- Job: the middle plate of one post of a gantry palletizer. It joins the post's two flanges and carries the operator's stop button.
- Heights are from the floor. The foot plate's top is at 20 mm, the cap plate's underside at 2730 mm.
- The flanges are 150 mm wide and 12 mm thick; their inner faces lie 138 mm to either side of the post's centre line.
- The stop button's box has two lugs with 5.5 mm holes, 84 mm apart across the post, centred on it at 1100 mm.
- The post bears up to 20 kN downward, and 8 kN at its top, in the direction from flange to flange, when the machine's bridge hits its buffers.
- Indoors, with stone dust and damp.
- 30 a year.

The plate fills the space between foot, cap and flanges, so it is 2710 mm long and 276 mm wide. That is a plain rectangle, but 276 mm is no stock width of flat bar, so I have it laser-cut from 10 mm S235 plate, which welds well to the rest of the post.

The load hardly matters. The whole section has 6360 mm², so 20 kN gives 3 MPa, and 8 kN of shear over 2760 mm² of web gives another 3 MPa. The same 8 kN bends the post at its foot, with 33 MPa at the web's edges. I take 10 mm because it stays flat enough under long fillet welds, and because it has room for two diameters of M5 thread. The box then needs no nuts behind the web.

The two M5 holes are 84 mm apart, 1080 mm above the plate's lower end, which is 1100 mm above the floor. They are drilled and tapped before welding, while the plate still lies flat. Paint keeps the damp off.

The part in OpenSCAD (millimetres):

```openscad
// Station post web, lying flat: x runs up the post, and x = 0 is 1375 mm above the floor.

$fn = 96;

BEAM_H = 300;
FLANGE = 12;
WEB = 10;
WEB_H = BEAM_H - 2 * FLANGE;
POST_H = 2750;
THICK = 20;
POST_L = POST_H - 2 * THICK;
STATION_Z = 1100;
STATION_SCREWS = row(2, 84);
eps = 0.1;

function row(count, pitch, middle = 0) =
    [for (k = [0 : count - 1]) middle + (k - (count - 1) / 2) * pitch];

module drill(d, places, depth) {
    for (p = places)
        translate([p[0], p[1], -eps])
            cylinder(d = d, h = depth + 2 * eps);
}

difference() {
    translate([-POST_L / 2, -WEB_H / 2, 0])
        cube([POST_L, WEB_H, WEB]);
    drill(5, [for (y = STATION_SCREWS) [STATION_Z - POST_H / 2, y]], WEB);
}
```
